An arm lifts a medical device on a parallelogram. You design its lower bar. Dimensions are in mm from the lower pivot, along the line of pivots.

- Pivots at 0 and 200. At each, a 30 wide tongue swings through 90 degrees, with a 6 mm pin standing out 3.5 on both sides. The pins, with a collar of 7.6, are pressed into the tongues through your bush seats. Bronze bushes, 8 outside, then go into your part.
- The upper bar is a shell around yours, 38 wide inside and 0.15 off your middle.
- Round flanges on the upper bar's pivots, 21 across, fill the gaps between tongues and shell. At the ends of the travel a pair stands over your part, at 181 or at 19, with its rims 8.17 above the line.
- A gas spring with a 15 mm body lies above your part and dips into it near the lower pivot.
- A pair of rollers on one pin, 15.3 in diameter and together nearly as wide as the shell, ends the travel. Its centre is then 15.7 above the line, at 103 or at 141.

Loads: 800 N along the bar either way, and 500 N from the rollers at 103. Keep it light, as it hangs far out. It is draped in use. 100 a year.

Tongues, spring and shell leave room only for a channel, open above. It is 37 mm wide with 3 mm walls, so it clears the shell by 0.35 mm on the tighter side and each tongue by 0.5 mm a side.

The rollers set the upper edge: 15.7 - 7.7 = 8 mm above the pivots, which leaves the flanges a nominal 0.17 mm. The rollers' load also sets the depth. At 103 mm, 500 N bend the bar with 500 x 103 x 97 / 200 = 25 N m. I let the underside belly out to 18 mm there, so the walls are 26 mm high. Alone they have 2 x 3 x 26² / 6 = 676 mm³, which gives 37 MPa.

The floor runs only from 40 to 144 mm. Beyond that it is cut away, so that the tongues can swing through. Both its ends lie where the underside is flat, so that a cutter can round them at one height.

I mill it from 6061-T6 bar: outline and 8 mm bush seats from the side, then the channel. A standard corner-rounding cutter takes the outer edges from the side and the floor's ends from below; the walls' inner edges are filed. At this number that needs no tool.

Sharp edges can cut the drape, so all edges of the underside and of both ends have a radius of 1 mm. It runs on along the upper edges, but not from 93 to 151 mm. There the rollers bear, and rounding would leave them 1 mm of each 3 mm wall; the shell keeps the drape off these edges.

The part in CadQuery (millimetres):

```python
"""Lower link. A bellied channel, open above; its floor stops short of both ends."""

import cadquery as cq

LIFT_L = 200
ROD_W, ROD_WALL, ROD_UP, ROD_DOWN, ROD_BELLY, ROD_WEB = 37, 3, 8, 11, 18, (40, LIFT_L - 56)
ROD_EDGE, ROD_NOOK, ROD_STOP = 1, 10, (93, 151)  # radius that spares the drape, radius between belly and ends, and where the upper edges stay square for the rollers
LINK_BUSH_D = 8

half = ROD_W / 2 - ROD_WALL
stop_l = ROD_STOP[1] - ROD_STOP[0]

belly = (
    cq.Workplane("XZ")
    .polyline([(0, 0), (0, -ROD_DOWN), (26, -ROD_BELLY), (LIFT_L - 26, -ROD_BELLY), (LIFT_L, -ROD_DOWN), (LIFT_L, 0)])
    .close()
    .extrude(ROD_W / 2, both=True)
    .edges("|Y").edges("<Z")
    .fillet(40)
)
link = (
    cq.Workplane("XZ")
    .center(LIFT_L / 2, (ROD_UP - ROD_DOWN) / 2)
    .slot2D(LIFT_L + ROD_UP + ROD_DOWN, ROD_UP + ROD_DOWN)
    .extrude(ROD_W / 2, both=True)
    .union(belly)
)
link = link.edges("|Y").filter(lambda e: abs(e.Center().z + ROD_DOWN) < 1).fillet(ROD_NOOK)

channel = cq.Workplane("XY", origin=(-20, 0, ROD_WALL - ROD_BELLY)).box(
    LIFT_L + 40, 2 * half, 2 * ROD_UP + ROD_BELLY - ROD_WALL, centered=(False, True, False)
)
floor_ends = (
    cq.Workplane("XY")
    .pushPoints([(ROD_WEB[0] - 60, 0), (ROD_WEB[1] + 60, 0)])
    .rect(120, 2 * half)
    .extrude(-2 * ROD_BELLY)
    .edges("|Z")
    .fillet(6)
)
link = link.cut(channel).cut(floor_ends)

# From the flat underside the rounding runs on round both ends, up to a gap in the walls; the gap is then filled with square edges.
gap = cq.Workplane("XY", origin=(ROD_STOP[0], 0, 0)).box(
    stop_l, 2 * ROD_W, 2 * ROD_UP, centered=(False, True, False)
)
link = link.cut(gap)
link = link.faces("<Z").edges().filter(lambda e: e.Length() > 2 * ROD_WALL).fillet(ROD_EDGE)
walls = (
    cq.Workplane("XY", origin=(ROD_STOP[0], 0, 0))
    .pushPoints([(0, -half - ROD_WALL / 2), (0, half + ROD_WALL / 2)])
    .box(stop_l, ROD_WALL, ROD_UP, centered=(False, True, False))
)
link = link.union(walls)

result = (
    link.copyWorkplane(cq.Workplane("XZ", origin=(0, -ROD_W / 2, 0)))
    .pushPoints([(0, 0), (LIFT_L, 0)])
    .cskHole(LINK_BUSH_D, LINK_BUSH_D + 0.6, 90)
)
```
